A 25 W series motor in a hand tool needs the iron core of its rotor, which turns at 10,000 rpm inside a two-pole stator 25 mm long with a 24.8 mm bore. Each slot takes 320 wires of 0.125 mm, for a 12-bar commutator, under a paper wedge 3 mm wide and with 0.3 mm of insulation beside each tooth; moulded compound, at least 1.5 mm thick, must part the core from the 6 mm shaft and pass on 0.12 N m when the tool jams. Plan for 5,000 a year, cooled by dusty indoor air.

Between two poles the flux in the rotor alternates at 10,000 / 60 = 167 Hz, which would drive eddy currents through solid iron. The core is therefore a stack of fifty stamped and interlocked sheets, 0.5 mm thick.

- **Outside, 24 mm:** this leaves a 0.4 mm air gap in the stator, and the 25 mm length matches it.
- **Slots:** there are twelve, one for each commutator bar. Each has about 13.5 mm² for 320 × 0.0123 = 3.9 mm² of copper, which leaves room for lining, enamel and loose winding.
- **Teeth, 1.5 mm wide:** three sheet thicknesses, enough to stamp cleanly.
- **Mouths, 1.3 mm:** the wire passes, but the 3 mm wedge can't come out.
- **Bore, 9 mm:** 6 + 2 × 1.5 mm for the compound. Two half-round notches, 0.5 mm deep, key it. Each takes 120 N mm / (2 × 4.5 mm) = 13 N in a jam. They lie under teeth, where the iron is deepest.

CAD program (build123d, mm):

```python
"""Armature core."""

import functools
from build123d import *

CORE_L = 25
CORE_BORE = 9
CORE_KEY = 1
ROTOR_R = 12
SLOTS = 12
SLOT_RS = (6.7, 11)
TOOTH_W = 1.5
SLOT_MOUTH = 1.3


@functools.cache
def make_armature_core():
    with BuildPart() as core:
        with BuildSketch(Plane.YZ):
            Circle(ROTOR_R)
            Circle(SLOT_RS[1], mode=Mode.SUBTRACT)
            with PolarLocations(ROTOR_R, SLOTS, 180 / SLOTS):
                Rectangle(3, SLOT_MOUTH, mode=Mode.SUBTRACT)
            with PolarLocations(0, SLOTS):
                Rectangle(SLOT_RS[1] + 0.3, TOOTH_W, align=(Align.MIN, Align.CENTER))
            Circle(SLOT_RS[0])
            Circle(CORE_BORE / 2, mode=Mode.SUBTRACT)
            with PolarLocations(CORE_BORE / 2, 2):  # the insulation keys into two notches
                Circle(CORE_KEY / 2, mode=Mode.SUBTRACT)
        extrude(amount=CORE_L)
    return core.part


result = make_armature_core()
```
